- Seat for a robot arm on a mobile base; 60 a year.
- Datum: the arm's vertical waist axis, x forward, y left; z at the top face.
- Arm foot: 110 mm across, 8 mm flange, six M5 × 16 screws on a 99 mm circle, the first at 0°. Two 5 × 12 mm dowels on the same circle at 30° and 150° set its heading. Any foot must fit any plate, within 0.05 mm.
- The arm's supply and network leads rise through the middle into the foot's 52 mm hole.
- Four posts below, 20 mm in diameter, at x ±75, y ±88; M8 screws from above.
- A cable saddle takes one M4 screw from above at x 34, y 85.
- A computer as high as the top face starts 103 mm ahead.
- Worst load: about 150 N m tipping, in any direction: 107 N m at the shoulder joint's peak torque, 9 N m from the arm's weight of some 100 N on that joint, 86 mm ahead, and 34 N m from its thrust of some 200 N there, 172 mm up.

The plate spreads the foot's load to four posts. I use 12 mm aluminium 6061, laser cut to 180 × 206 mm, which leaves 5 mm beyond each post and 13 mm to the computer.

The weakest section runs lengthwise through the 52 mm hole and two of the M5 threads: 118 mm × 12² / 6 = 2830 mm³. Even if it took all 150 N m, the stress would be 53 MPa.

The M5 screws enter 8 mm into threads cut right through, and the saddle's M4 has a blind thread. The dowel holes are reamed 0.02 mm tight and 7 mm deep, and bored in a jig so that feet can be exchanged. The middle hole has a 1 mm chamfer at both ends, because the leads lie on its edge: a square one, even with its burrs off, can chafe through the arm's supply leads as the robot moves. The chamfers are cut before tumbling, which takes off their burrs.

CAD program (FreeCAD, mm):

```python
"""Arm plate. The waist axis is at x = -39, y = 0; z = 0 is the underside, and the top face is at z = 12."""

import math

import FreeCAD as App
import Part
from FreeCAD import Vector

WAIST_X = -39
ARM_PLATE_T = 12
POSTS = [(WAIST_X + x, y) for x in (-75, 75) for y in (-88, 88)]
SADDLE_AT, SADDLE_SCREW = (-5, 72), (0, 13, 2)  # takes the pull of the outer cables
FOOT_PCD = 99
FOOT_WAY_R = 26
DOWEL_GRIP = -0.02
FOOT_DOWEL = (5, 12)
X = Vector(1, 0, 0)
Z = Vector(0, 0, 1)
PITCH = {2: 0.4, 2.5: 0.45, 3: 0.5, 4: 0.7, 5: 0.8, 6: 1, 8: 1.25}
CLEAR = {2: 2.4, 2.5: 2.9, 3: 3.4, 4: 4.5, 5: 5.5, 6: 6.6, 8: 9}


def drilling(at, along, d, depth):
    """A drilled hole; depth is that of the full diameter."""
    r = d / 2
    point = Part.makeCone(r, 0, 0.6 * r, at + along * depth, along)
    return Part.makeCylinder(r, depth, at, along).fuse(point)


def tapped(spots, along, thread, depth):
    return [
        drilling(p, along, thread - PITCH[thread], depth + 3 * PITCH[thread]).fuse(
            Part.makeCylinder(thread / 2, depth, p, along)
        )
        for p in spots
    ]


def cleared(spots, along, thread, depth):
    return [drilling(p, along, CLEAR[thread], depth) for p in spots]


def reamed(spots, along, d, depth):
    return [drilling(p, along, d, depth) for p in spots]


def circle(d, count, z=0, start=0):
    """Points of a bolt circle."""
    angles = [math.radians(start + 360 * k / count) for k in range(count)]
    return [Vector(d / 2 * math.cos(a), d / 2 * math.sin(a), z) for a in angles]


def level(spots, z, origin=(0, 0)):
    return [Vector(origin[0] + x, origin[1] + y, z) for x, y in spots]


def dowel_pair(d, z=0):
    """Two dowels on a bolt circle, so placed that the pieces fit one way only."""
    return circle(d, 3, z, 30)[:2]


def window(width, height, radius, thickness, x):
    """A plate with rounded corners, centred on (x, 0)."""
    box = Part.makeBox(width, height, thickness, Vector(x - width / 2, -height / 2, 0))
    corners = [e for e in box.Edges if e.BoundBox.ZLength > thickness / 2]
    return box.makeFillet(radius, corners)


plate = window(180, 206, 15, ARM_PLATE_T, WAIST_X)
plate = plate.cut(Part.makeCylinder(FOOT_WAY_R, ARM_PLATE_T + 2, Vector(WAIST_X, 0, -1)))

# leads lie on the middle hole's edge: a 1 mm chamfer at both ends
rims = [e for e in plate.Edges if isinstance(e.Curve, Part.Circle) and abs(e.Curve.Radius - FOOT_WAY_R) < 1e-6]
plate = plate.makeChamfer(1, rims)

holes = cleared(level(POSTS, ARM_PLATE_T), -Z, 8, ARM_PLATE_T + 1)
holes += tapped(level([SADDLE_SCREW[:2]], ARM_PLATE_T, SADDLE_AT), -Z, 4, 7.5)
holes += reamed([p + X * WAIST_X for p in dowel_pair(FOOT_PCD, ARM_PLATE_T)], -Z, FOOT_DOWEL[0] + DOWEL_GRIP, FOOT_DOWEL[1] / 2 + 1)
holes += tapped([p + X * WAIST_X for p in circle(FOOT_PCD, 6, ARM_PLATE_T)], -Z, 5, ARM_PLATE_T + 2)

result = plate.cut(holes)
Part.show(result)
```
